Two upright gear axes in a toy's display need something at their lower ends so that nothing lifts or drops out. The same part must serve both. In the first place, a 2.0 mm steel shaft projects 1.9 mm below a fixed bearing of 2.2 mm bore and must keep turning freely. In the second, a fixed post ends in a 2.0 mm peg 1.8 mm long, and a gear hangs there: its hub has an inner shelf level with the peg's shoulder and, below that, a 4.2 mm bore 2.5 mm deep that needs a bearing surface. The gear can push sideways with about 3 N at 16 rpm. Children fit the parts by hand, 200,000 a year.

A plain blind cap does both jobs. Its outside is 4.0 mm, which covers the 2.2 mm bearing in the first place and gives the hanging gear a journal with 0.2 mm of play in the second.

The hole is 1.7 mm deep, slightly less than either peg. Pressed until it bottoms, the cap therefore stops 0.2 mm short of the bearing, or 0.1 mm short of the post's shoulder. The end play comes from the parts and not from how hard a child pushes.

Three crush ribs hold the cap on steel or plastic alike. The length of 2.6 mm supports the gear's hub over nearly its full depth and leaves a 0.9 mm closed end. It is moulded in ABS, with a 0.3 mm chamfer at that end.

The part in OpenSCAD (millimetres):

```openscad
// Shaft cap. One keeps the turning shaft in its bearing, one the hanging gear on its post; each is pressed on until it bottoms.

$fn = 96;

PLAY = 0.2;  // on the diameter of a running peg
// press fits are free bores with ribs, which crush and spare the hub
CRUSH = 0.07;
RIB_ROOM = 0.08;
RIB_D = 0.5;
LEAD = 0.3;
SHAFT_D = 2;
CAP_D = 4;
CAP_LENGTH = 2.6;
CAP_BORE = 1.7;
eps = 0.01;

// A many-sided hole that clears a round or hexagonal peg, with three crush ribs that grip it.
module ribbed_bore(peg, sides = 12) {
    difference() {
        rotate(30 + 180 / sides)
            circle(r = (peg + RIB_ROOM) / 2 / cos(180 / sides), $fn = sides);
        for (turn = [30, 150, 270])
            rotate(turn)
                translate([(peg + RIB_D - CRUSH) / 2, 0])
                    circle(d = RIB_D);
    }
}

// A ribbed hole, open at the top, with a lead-in at its start.
module press_hole(peg, start, end) {
    radius = (peg - PLAY) / 2;
    translate([0, 0, end])
        linear_extrude(start - end + eps)
            ribbed_bore(peg);
    translate([0, 0, start - LEAD])
        cylinder(h = LEAD + eps, r1 = radius, r2 = radius + LEAD + eps);
}

module cap() {
    difference() {
        rotate_extrude()
            polygon([
                [0, 0],
                [CAP_D / 2 - LEAD, 0],
                [CAP_D / 2, LEAD],
                [CAP_D / 2, CAP_LENGTH],
                [0, CAP_LENGTH]
            ]);
        press_hole(SHAFT_D, CAP_LENGTH, CAP_LENGTH - CAP_BORE);
    }
}

cap();
```
